- Carries the tyre of a robot's drive wheel on a gearbox shaft. Datum: the shaft's shoulder.
- Shaft: 14 mm, 30 long, with a 5 × 5 × 20 key (DIN 6885) at mid-length that stands 2 mm proud, and an M5 thread in its end. A washer 26 mm across and 3 thick, with a cap screw, holds the hub on.
- Tyre: polyurethane, 30 mm wide, 180 outside, bonded on a 160 mm seat. It begins 10 mm from the shoulder.
- Room: a fixed bracket round the shaft reaches 3 mm past the shoulder and has a 40 mm hole. Its screw heads reach 5.8 mm, out to 62 mm diameter. On the other side a frame rail passes at 45 mm.
- Load: 460 N radial, 20 N m peak, 149 rpm.
- 100 a year.

The seat is 160 mm across and the bore 14, so this is a disc, turned from 6061. A boss of 28 mm diameter and 10 mm length enters the bracket's hole and holds the disc 4 mm clear of the screw heads.

The bore is 31 mm long, 1 mm more than the shaft, so the end washer clamps the hub and not the shaft. The outer face is dished 9 mm deep inside the rim. Washer and screw head need 8 mm and so stay within the wheel's width, which ends 5 mm from the rail.

The key settles the material. At 20 N m it pushes with 20/0.008 = 2,500 N on 2 × 15 mm, which is 83 MPa. 6061-T6 yields at about 240, so no steel insert is needed. The keyway is broached.

Six 36 mm windows lighten the 21 mm web and leave spokes 11 mm wide at their narrowest.

CAD program (FreeCAD, mm):

```python
"""Wheel hub."""

import math
import FreeCAD as App
import Part
from FreeCAD import Vector

LEAD_IN = 0.5
WHEEL_W = 30
HUB_D = 160
HUB_BOSS_D, HUB_BOSS, HUB_BORE_L, HUB_DISH_D, HUB_WINDOWS, HUB_WINDOW_D, HUB_WINDOW_R = 28, 10, 31, 140, 6, 36, 47
SHAFT_D = 14
KEY = 5
KEYWAY = 9.3


def circle_of(d, count=4, start=45):
    turns = [math.radians(start + k * 360 / count) for k in range(count)]
    return [(d / 2 * math.cos(t), d / 2 * math.sin(t)) for t in turns]


def holes(d, points, z0, z1):
    return [Part.makeCylinder(d / 2, z1 - z0, Vector(x, y, z0)) for x, y in points]


def spun(points):
    """Half section for a revolve about z, from (diameter, z)."""
    corners = [Vector(d / 2, 0, z) for d, z in points]
    return Part.Face(Part.makePolygon(corners + corners[:1]))


def keyway(width, reach, z0, z1):
    return Part.makeBox(reach, width, z1 - z0, Vector(0, -width / 2, z0))


def hub_profile():
    c, top = LEAD_IN, HUB_BOSS + WHEEL_W
    return [(SHAFT_D + 2 * c, 0), (HUB_BOSS_D - 2 * c, 0), (HUB_BOSS_D, c), (HUB_BOSS_D, HUB_BOSS), (HUB_D, HUB_BOSS), (HUB_D, top - 1), (HUB_D - 2, top), (HUB_DISH_D + 2 * c, top),
            (HUB_DISH_D, top - c), (HUB_DISH_D, HUB_BORE_L), (SHAFT_D, HUB_BORE_L), (SHAFT_D, c)]


part = spun(hub_profile()).revolve(Vector(0, 0, 0), Vector(0, 0, 1), 360)
for hole in holes(HUB_WINDOW_D, circle_of(2 * HUB_WINDOW_R, HUB_WINDOWS, 0), 0, HUB_BOSS + WHEEL_W):
    part = part.cut(hole)
part = part.cut(keyway(KEY, KEYWAY, 0, HUB_BORE_L))

result = part.removeSplitter()
Part.show(result)
```
